- Closes the opening above an address switch in the roof of a motor drive. A fitter removes it with a common screwdriver, sets the switch and puts it back.
- Datum: the roof's outer face. The aluminium roof is 8 mm thick.
- The opening has a smooth seat 8 mm across and 2.6 mm deep, with a small lead-in. An M6 × 0.75 thread runs from there through the roof.
- The switch's top is 5.7 mm below the roof's inner face.
- Three caps stand in a row, 11 mm apart.
- Sealing is by an O-ring 6 × 1 mm, which must come away with the cap and not drop inside.
- Washed with water jets, IP66.
- 9,000 a year.

Everything but the screwdriver slot is round, so the cap is turned and threaded from brass bar, which cuts quickly.

The head is 10.8 mm across, which leaves 0.2 mm to the next cap, and 2.6 mm high. It stops on the roof, so the fitter cannot overtighten the seal. The slot is 6 × 1.5 mm and 1 mm deep.

Below the head, a 7.8 mm collar fills the seat. Its groove is 6.4 mm at the floor, so the O-ring is stretched by 0.4 mm and stays on the cap. Between groove and seat there is 0.8 mm for a 1 mm cord, a squeeze of 20%.

The ring lies above the thread, so water does not reach the thread, where brass touches bare aluminium. The shank ends flush with the inside of the roof, clear of the switch. The head is painted.

The model, in CadQuery:

```python
"""Switch cap."""

import cadquery as cq

LEAD_IN = 0.5               # chamfer on the thread's end and the head's top edge
CAP_D = 10.8
CAP_H = 2.6
CAP_SLOT = (6, 1.5, 1)  # length, width and depth; as wide as a 1.5 mm end mill
CAP_THREAD = 6
CAP_SHANK = 8
CAP_COLLAR_D = 7.8
CAP_COLLAR = 2.3
CAP_ROOT = 4.9
CAP_RELIEF = 1.5
CAP_GLAND_D = 6.4
CAP_GLAND_W = 1.3
CAP_GLAND = 1.05


def turn(profile):
    """Revolves a profile of (radius, z) about z."""
    return cq.Workplane("XZ").polyline(profile).close().revolve(360, (0, 0), (0, 1))


head, crest, root, collar, gland = CAP_D / 2, CAP_THREAD / 2, CAP_ROOT / 2, CAP_COLLAR_D / 2, CAP_GLAND_D / 2
start, low, high = -CAP_COLLAR - CAP_RELIEF, -CAP_GLAND - CAP_GLAND_W / 2, CAP_GLAND_W / 2 - CAP_GLAND
cap = turn([(0, -CAP_SHANK), (crest - LEAD_IN, -CAP_SHANK), (crest, LEAD_IN - CAP_SHANK), (crest, start), (root, start), (root, -CAP_COLLAR),
            (collar, -CAP_COLLAR), (collar, low), (gland, low), (gland, high), (collar, high), (collar, 0),
            (head, 0), (head, CAP_H - LEAD_IN), (head - LEAD_IN, CAP_H), (0, CAP_H)])
cap = cap.faces(">Z").workplane().slot2D(*CAP_SLOT[:2], angle=90).cutBlind(-CAP_SLOT[2])

result = cap
```
